In each corner of a motion platform's triangular base, a member ties the two side rails together behind the plate that carries two leg joints.

Distances are from the base's centre toward the corner; heights are from the base's top.

- Side rails: 50 mm square, closing toward the corner at 60° to each other. Their inner faces would meet at 904 mm.
- Joint plate: 8 mm thick, flush with the top, back edge at 610 mm.
- Two inner rails, 50 mm square, arrive from the centre side at 30° to the member's normal, about 98 mm each side of its middle.
- A lower tier of tubes starts 50 mm below the top.
- One in three also holds a light cable post at the middle of its inner side.
- Load: up to 4.8 kN vertically, up or down, at 73 mm each side of the middle.
- Dry laboratory; 180 a year.

The member spans two converging rails and takes load both ways, with other tubes joining its side. A closed section suits that, and S235 tube needs only two saw cuts before welding.

I use 50 x 50 x 2 mm tube, which fills the height between the top and the lower tier. Its outer face meets the joint plate at 610 mm, and its inner face gives the inner rails a flat landing.

Both ends are mitred at 30° to lie on the rails. The tube is 368 mm long on its middle line, and longer on the side toward the centre.

Taken as simply supported, it sees 4,800 N x 111 mm = 533 N m. With a section modulus of 5,740 mm³ that is 93 MPa, well below the 235 MPa yield.

CAD program (build123d, mm):

```python
"""Cross tube. The origin is the tube's middle, 585 mm from the base's centre and 25 mm below the base's top; +y points toward the centre, +z up."""

import math
from build123d import *

BASE_TUBE = (50, 50, 2, 3)  # width, height, wall, corner radius
BASE_SIDE = 502
CROSS_AT = 560


def half(at, limit):
    """Half the length of a line that lies so far from the centre, between the two lines at 60 degrees to it."""
    return (limit - at / 2) / math.cos(math.radians(30))


def tube(section, length, start, end):
    """Hollow section along x, its ends mitred by start and end degrees."""
    width, height, wall, radius = section
    with BuildPart() as part:
        with BuildSketch(Plane.YZ):
            RectangleRounded(width, height, radius)
            RectangleRounded(width - 2 * wall, height - 2 * wall, radius - wall, mode=Mode.SUBTRACT)
        extrude(amount=length / 2 + 2 * width, both=True)
        with BuildSketch():
            reach = width / 2 + 1
            Polygon(*[(x + math.tan(math.radians(mitre)) * y, y) for x, mitre, y in (
                (-length / 2, start, -reach), (length / 2, end, -reach), (length / 2, end, reach), (-length / 2, start, reach))], align=None)
        extrude(amount=height, both=True, mode=Mode.INTERSECT)
    return part.part


BASE_HALF = BASE_TUBE[0] / 2
CROSS_LINE = CROSS_AT + BASE_HALF
CROSS_TUBE = (BASE_TUBE, 2 * half(CROSS_LINE, BASE_SIDE - BASE_TUBE[0]), -30, 30)

result = tube(*CROSS_TUBE)
```
